A 10-tooth pinion (module 0.4, shift +0.45) drives this servo wheel at 8.7 mm between axes, with a reduction of 3.4. Datum: the wheel's own axis, with z = 0 at its seat on the pinion that it carries, z up.

The driving teeth run from z = −0.35 to 2.45. The carried pinion has 10 teeth, module 0.5, shift +0.45. Over z = 0 to 2.45 its teeth are turned down to 5.5 mm across the tips, and the wheel must pass its torque on through them without slip.

On the side away from the driver, a 6.8 mm hub turns 10.5 mm from our axis. Another gear's top face lies at z = −0.35, and the cover's bush begins at z = 2.65.

The wheel takes 0.8 N·m at stall and turns at about 320 rpm, greased, in both directions. Make 30,000 a year.

The ratio asks for 34 teeth. At module 0.4 the standard centre distance would be 8.8 mm, so a shift of −0.69 on the wheel brings the pair to 8.7 mm. The tip circle comes to 13.85 mm and passes the neighbouring hub by 0.18 mm.

Stall puts 0.8 N·m / 6.7 mm, about 120 N, on the teeth. The face is 2.4 mm wide, nearly all the height there is, and the steel is cased after hobbing for wear.

A round press fit alone could slip, so the hole is broached to the shape of the pinion's stub teeth, 0.015 mm tight on their tips. The ten flanks, about 0.45 mm high, then carry roughly 320 N between them, near 30 MPa. A plain flat disc is enough for the rest: it can be turned from bar and broached before its teeth are cut.

CAD program (FreeCAD, mm):

```python
"""Third wheel."""

import math
import FreeCAD as App
import Part
from FreeCAD import Vector

PINION_1 = (0.3, 11, 0.5)
PINION_2, WHEEL_3 = (0.4, 10, 0.45), (0.4, 34, -0.69)
PINION_3 = (0.5, 10, 0.45)
PRESSURE_ANGLE, TIP_CUT = 20, 0.1  # the pinions' tips are shortened by a tenth of the module, which leaves them a land
BACKLASH = {0.3: 0.03, 0.4: 0.02, 0.5: 0.015}  # off each gear, by module: least where it counts most at the horn
STUB_D = {PINION_1: 3.7, PINION_2: 4.4, PINION_3: 5.5}  # each pinion's end is turned down to stub teeth that key it in its wheel
STUB_PILOT = {PINION_1: 3.1, PINION_2: 3.7, PINION_3: 4.6}
STUB_PRESS = 0.015
WHEEL_3_T = 2.4


def polar(r, degrees):
    return Vector(r * math.cos(math.radians(degrees)), r * math.sin(math.radians(degrees)), 0)


def tip_d(gear):
    module, teeth, shift = gear
    return module * (teeth + 2 + 2 * shift - (2 * TIP_CUT if shift > 0 else 0))


def root_d(gear):
    module, teeth, shift = gear
    return module * (teeth - 2.5 + 2 * shift)


def spline(points):
    curve = Part.BSplineCurve()
    curve.interpolate(points)
    return curve.toShape()


def toothed(gear):
    """Involute teeth with round roots; the first tooth points along +x."""
    module, teeth, shift = gear
    involute = lambda a: math.tan(a) - a
    alpha = math.radians(PRESSURE_ANGLE)
    base, root, tip = module * teeth / 2 * math.cos(alpha), root_d(gear) / 2, tip_d(gear) / 2
    on_pitch = (math.pi / 2 + 2 * shift * math.tan(alpha) - BACKLASH[module] / module) / teeth + involute(alpha)
    half = lambda r: math.degrees(on_pitch - involute(math.acos(min(base / r, 1))))
    foot = root + module / 4
    radii, pitch = [foot + (tip - foot) * k / 4 for k in range(5)], 360 / teeth
    tooth = [
        spline([polar(r, -half(r)) for r in radii]),
        Part.Arc(polar(tip, -half(tip)), Vector(tip, 0, 0), polar(tip, half(tip))).toShape(),
        spline([polar(r, half(r)) for r in reversed(radii)]),
        Part.Arc(polar(foot, half(foot)), polar(root, pitch / 2), polar(foot, pitch - half(foot))).toShape(),
    ]
    outline = [edge.rotated(Vector(0, 0, 0), Vector(0, 0, 1), k * pitch) for k in range(teeth) for edge in tooth]
    return Part.Face(Part.Wire(outline))


def stub_hole(pinion, depth):
    """The broached hole in a wheel, tight on the tips of its pinion's stub teeth."""
    stub = Part.makeCylinder((STUB_D[pinion] - STUB_PRESS) / 2, depth)
    stub.rotate(Vector(0, 0, 0), Vector(0, 0, 1), 180 / pinion[1])  # the seam lies between two teeth
    hole = toothed(pinion).extrude(Vector(0, 0, depth)).common(stub)
    return hole.fuse(Part.makeCylinder(STUB_PILOT[pinion] / 2, depth)).removeSplitter()


gear = WHEEL_3
pinion = PINION_3
thickness = WHEEL_3_T

wheel = toothed(gear).extrude(Vector(0, 0, thickness))
wheel = wheel.cut(stub_hole(pinion, thickness))

result = wheel
Part.show(result)
```
